Two a year are needed of an upright that holds a radio antenna high behind a rover's body. Heights count from the screw that fixes it to the body.

- Stands against the flat rear face of a 20 mm high frame member. At 0 an M5 screw, 45 mm long, passes through it from behind. It must still reach 11 mm into a thread that starts 20 mm inside that face.
- A flat tie is screwed with M5 to the outer side face, also at 0.
- A filler block, 8 × 20 mm, is bonded under the lower end. Its top is at −80.
- The antenna bracket's foot, 16 mm wide, lies on the rear face from 294 to 341, with an M5 screw at 332. Its height may need trimming.
- Load: about 0.1 kg of bracket and antenna, nearly 200 mm behind, at 2 g.
- Outdoors, in dust and sun.

Strength hardly matters here: 0.1 kg at 2 g is 2 N. What decides is that the antenna bracket can be moved and that two faces take screws at one height. Slotted 20 × 20 profile in aluminium 6063-T6 does both with no further machining than one hole.

It is sawn to 450 mm, from the filler at −80 to 370. That leaves 29 mm above the bracket's foot for trimming.

The body screw passes a 5.5 mm hole, 80 mm from the lower end, with a 9 mm counterbore from behind. The counterbore is 6.1 mm deep, so the head bears 13.9 mm from the front face. Of the 45 mm screw, 13.9 lie in the post and 20 in the frame member, which leaves the 11 mm of thread.

The ends stay untapped, since nothing screws into them.

The part in FreeCAD (millimetres):

```python
"""Post. z counts from its lower end, so the body screw, the brief's 0, is at z = 80; +x is the rear."""

import FreeCAD as App
import Part
from FreeCAD import Vector

RAIL = 20
RAIL_R = 1.5
SLOT_W, SLOT_LIP, SLOT_ROOM, SLOT_SIDE, SLOT_DEPTH, SLOT_FLOOR = 6.2, 1.5, 12, 2.9, 6.1, 5.6
CORE_D = 4.2
RAIL_CBORE = 9
TOP_Z = 480
HIGH_Z = TOP_Z - RAIL / 2
POST_FROM = 390
POST_TO = 840
CLEAR = {2.5: 2.9, 3: 3.4, 4: 4.5, 5: 5.5, 6: 6.6, 8: 9}
X, Z = Vector(1, 0, 0), Vector(0, 0, 1)

length = POST_TO - POST_FROM

rail = Part.makeBox(RAIL, RAIL, length, Vector(-RAIL / 2, -RAIL / 2, 0))
corners = [e for e in rail.Edges if e.BoundBox.ZLength > length / 2]
rail = rail.makeFillet(RAIL_R, corners)

half = [(0, SLOT_W), (SLOT_LIP, SLOT_W), (SLOT_LIP, SLOT_ROOM), (SLOT_SIDE, SLOT_ROOM), (SLOT_DEPTH, SLOT_FLOOR)]
points = [Vector(RAIL / 2 - depth, w / 2, 0) for depth, w in half]
points += [Vector(RAIL / 2 - depth, -w / 2, 0) for depth, w in half[::-1]]
slot = Part.Face(Part.makePolygon(points + points[:1])).extrude(Z * length)

for angle in (0, 90, 180, 270):
    rail = rail.cut(slot.rotated(Vector(0, 0, 0), Z, angle))
rail = rail.cut(Part.makeCylinder(CORE_D / 2, length))

spot = Vector(RAIL / 2, 0, HIGH_Z - POST_FROM)
rail = rail.cut(Part.makeCylinder(CLEAR[5] / 2, RAIL, spot, -X))
rail = rail.cut(Part.makeCylinder(RAIL_CBORE / 2, SLOT_DEPTH, spot, -X))

result = rail.removeSplitter()
Part.show(result)
```
